A pane of up to 300 kg turns by hand, in its own plane, on two steel discs that face each other. This spindle belongs to the turning disc and holds it to the fixed one.

The datum is the turning disc's rear face. That disc is 8 mm thick, and can be bored as you like. Two square tubes are welded across its front face, over the spindle, so nothing may stand out there. Behind the datum come a 2 mm plastic slip disc of 133 mm radius and 26.4 mm bore, then the fixed disc with a bush of 20 mm bore, whose rear flange ends at 13.5 mm. A round sleeve leaves room back to 39 mm; parts can be slid in from the side.

The pane's middle is 174 mm in front of the fixed disc. The discs' rims take the tilting moment and the spindle the pull that goes with it. End play must be adjustable, because plates vary, and turning the pane must not loosen anything. It works outdoors. 60 a year.

The pane's moment is 2,943 N × 0.174 m = 512 N m. Against the slip disc's 133 mm radius it pulls on the spindle with about 3.9 kN, some 20 MPa in the thread's core. S355 is ample, and it welds to the disc.

Only that weld keeps the head from being pulled out of its bore. It has to lie at the front and end flush under the tubes, and on a sharp-edged head a bead ground flush would leave an unknown throat. So the head's front edge has a chamfer of 4 mm x 45°, to be welded full all round and ground flush. The pull is then 3.9 kN on π x 26 x 4 = 327 mm², or 12 MPa.

It is turned in three steps. A 26 mm head fills the turning disc's 8 mm and reaches 1.5 mm into the slip disc, short of the fixed disc. A 19.96 mm journal runs in the bush. An M17 x 1 thread follows, small enough to pass the bush without touching its lining.

The journal ends at 12.1 mm, inside the bush. A nut therefore never tightens against a shoulder, and sets the end play whatever the plates measure.

A keyway 4.2 mm wide is milled along the thread. Tabbed washers in it can't turn, so the bush's drag never reaches the nut. The spindle ends at 24.6 mm, well within the 39 mm.

The model, in build123d:

```python
"""Disc spindle. z runs back from the turning disc's rear face; its thread has a keyway for both washers."""

import math
from build123d import *

PIN_D = 20
BUSH = (20, 23, 11.5, 30, 1.5)  # ISO 3547: bore, outside, length, flange, flange thickness
THRUST_T = 2
TURNING_DISC_T = 8
WELD_GROOVE = 4  # chamfer of the head's front edge, welded full and ground flush
DISC_THREAD, DISC_WASHER_T = 17, 3  # M17 x 1, which passes the bush without touching its lining
LOCK_NUT, TAB_WASHER, TAB = (28, 5, 12), (24, 32, 1), (4, 7)  # DIN 981 KM 3: across, thick, floor of its slots; DIN 5406 MB 3: ring, over its tabs, thick; tabs: wide, the inner one's tip


def polar(radius, degrees, centre=(0, 0)):
    return centre[0] + radius * math.cos(math.radians(degrees)), centre[1] + radius * math.sin(math.radians(degrees))


def heading(a, b):
    return math.degrees(math.atan2(b[1] - a[1], b[0] - a[0]))


def tangent(a, b):
    """The heading of the tangent from circle a to circle b, each (x, y, r); r is negative where the path turns right."""
    return heading(a, b) - math.degrees(math.asin((b[2] - a[2]) / math.dist(a[:2], b[:2])))


def wrap_edges(circles):
    circles = [(*c, 0)[:3] for c in circles]
    ways = [tangent(a, b) for a, b in zip(circles, circles[1:] + circles[:1])]
    edges = []
    for k, (c, after) in enumerate(zip(circles, circles[1:] + circles[:1])):
        way_in, way_out = ways[k - 1], ways[k]
        sweep = (way_out - way_in) % 360 if c[2] > 0 else -((way_in - way_out) % 360)
        if c[2]:
            edges.append(Edge.make_three_point_arc(*(polar(c[2], way_in + sweep * part - 90, c) for part in (0, 0.5, 1))))
        edges.append(Edge.make_line(polar(c[2], way_out - 90, c), polar(after[2], way_out - 90, after)))
    return edges


def wrap(*circles):
    """The face inside a band laid anticlockwise round points (x, y) and circles (x, y, r)."""
    return Face(Wire(wrap_edges(circles)))


def turn_at(a, b, c):
    return (heading(b, c) - heading(a, b) + 180) % 360 - 180


def outline(*corners):
    """A polygon whose corners (x, y) are sharp and (x, y, r) round."""
    circles = []
    for a, b, c in zip(corners[-1:] + corners[:-1], corners, corners[1:] + corners[:1]):
        turn = turn_at(a, b, c)
        r = math.copysign((*b, 0)[2], turn)
        circles.append((*polar(r / math.cos(math.radians(turn / 2)), heading(a, b) + turn / 2 + 90, b), r))
    return wrap(*circles)


def turned(*profile):
    """A piece turned about z from its half section, (r, z) by (r, z)."""
    with BuildPart() as piece:
        with BuildSketch(Plane.XZ):
            add(outline(*profile))
        revolve(axis=Axis.Z)
    return piece.part


Y = Vector(0, 1, 0)
Z = Vector(0, 0, 1)
PIN_R = PIN_D / 2 - 0.02
DISC_JOURNAL = THRUST_T + BUSH[2] + 0.1  # the nut sets this end play, whatever the plates measure
DISC_NUT_Z = DISC_JOURNAL + DISC_WASHER_T + TAB_WASHER[2]
DISC_SPINDLE_L = DISC_NUT_Z + LOCK_NUT[1] + 2
KEYWAY = (TAB[0] + 0.2, TAB[1] - 0.3, DISC_JOURNAL - 1)  # wide, its floor from the axis, the centre of its round end


def spindle_blank():
    r, step, end = DISC_THREAD / 2, DISC_JOURNAL - 1.5, DISC_SPINDLE_L
    return turned((0, -TURNING_DISC_T), (13 - WELD_GROOVE, -TURNING_DISC_T), (13, WELD_GROOVE - TURNING_DISC_T), (13, 1.5), (PIN_R, 1.5), (PIN_R, step - 0.5), (PIN_R - 0.5, step), (r, step), (r, end - 0.8), (r - 0.8, end), (0, end))


with BuildPart() as spindle:
    add(spindle_blank())
    with BuildSketch(Plane((0, -KEYWAY[1], 0), Z, -Y)):
        SlotCenterPoint((DISC_SPINDLE_L, 0), (KEYWAY[2], 0), KEYWAY[0])
    extrude(amount=PIN_R, mode=Mode.SUBTRACT)

result = spindle.part
```
